At the end of a robot's welding torch one piece must hold the contact tip, pass it the current and spread the shielding gas. The datum is the end face of the copper neck, with distances forward.

1. The neck is 16 mm across, and a 1 mm chamfer leaves its end face 14 mm across. In it is an M10 thread, 15 mm deep.
2. A ceramic insulator with an M14 × 1 bore covers 0–26 mm. It carries a nozzle of 16 mm bore that ends at 72 mm.
3. The contact tip is M6 × 28, threaded over its last 6 mm, and ends 1 mm inside the nozzle.
4. A 4 mm wire liner runs inside, up to 43 mm.
5. Current is 350 A at 60 % duty.
6. Argon arrives round the liner at 0.2 bar; 20 l/min are needed, spread evenly.
7. It is unscrewed with a spanner. We need 1,000 a year.

Brass C360 conducts well enough and cuts cleanly, and all the features but the spanner flats are round or threaded, so this is a bar-turned piece. Driven tools in the same lathe drill the cross holes and mill the flats.

It screws into the neck by M10 until its 14 mm shoulder meets the end face. The thread relief there is the narrowest path for current: 7.6 mm outside and 5 mm inside leave 26 mm². Over 3 mm that is about 8 µΩ, and 350² × 8 µΩ = 1 W.

The M14 × 1 thread for the insulator ends at 16 mm. Beyond it the body drops to 11 mm, which leaves a gap of about 1 mm to the crests of the insulator's thread, at 12.9 mm. Two 2 mm cross holes, at 21 and 27 mm, open on both sides, so gas leaves by four mouths, two on each side, and has to spread round the body on its way forward.

The 5 mm bore leaves 7 mm² round the liner, less than the holes' 12.6 mm², so it sets the flow: I estimate 40 l/min. Flow and evenness are to be tested. The body ends at 51 mm with an M6 thread for the tip and two flats, 10 mm across, for the spanner.

The part in OpenSCAD (millimetres):

```openscad
// Gas diffuser.

$fn = 96;
eps = 0.01;

LEAD_IN = 0.5;
DIFFUSER_END = 51;
COLLAR_THREAD = 14;
DIFFUSER_FLATS = [10, DIFFUSER_END - 8];  // across, start

// The (diameter, level) points of the outside, with a lead-in at both ends, and of the bore.
DIFFUSER_OUTSIDE = [
    [10 - 2 * LEAD_IN, -12], [10, -12 + LEAD_IN], [10, -3],
    [7.6, -3], [7.6, 0],
    [COLLAR_THREAD, 0], [COLLAR_THREAD, 16],
    [11, 16], [11, DIFFUSER_END - LEAD_IN], [11 - 2 * LEAD_IN, DIFFUSER_END]
];
DIFFUSER_INSIDE = [
    [6, DIFFUSER_END], [6, DIFFUSER_END - 10],
    [5, DIFFUSER_END - 10], [5, -12]
];
GAS_HOLE = 2;
GAS_HOLES = [21, 27];

// Revolves a closed profile of (diameter, level) points about z.
module turned(profile) {
    rotate_extrude()
        polygon([for (p = profile) [p[0] / 2, p[1]]]);
}

module spanner_flats(across, start) {
    for (side = [-1, 1])
        translate([side * across, 0, (start + DIFFUSER_END + eps) / 2])
            cube([across, across, DIFFUSER_END + eps - start], center = true);
}

difference() {
    turned(concat(DIFFUSER_OUTSIDE, DIFFUSER_INSIDE));

    for (z = GAS_HOLES)
        translate([0, 0, z])
            rotate([0, 90, 0])
                cylinder(d = GAS_HOLE, h = 20, center = true);

    spanner_flats(DIFFUSER_FLATS[0], DIFFUSER_FLATS[1]);
}
```
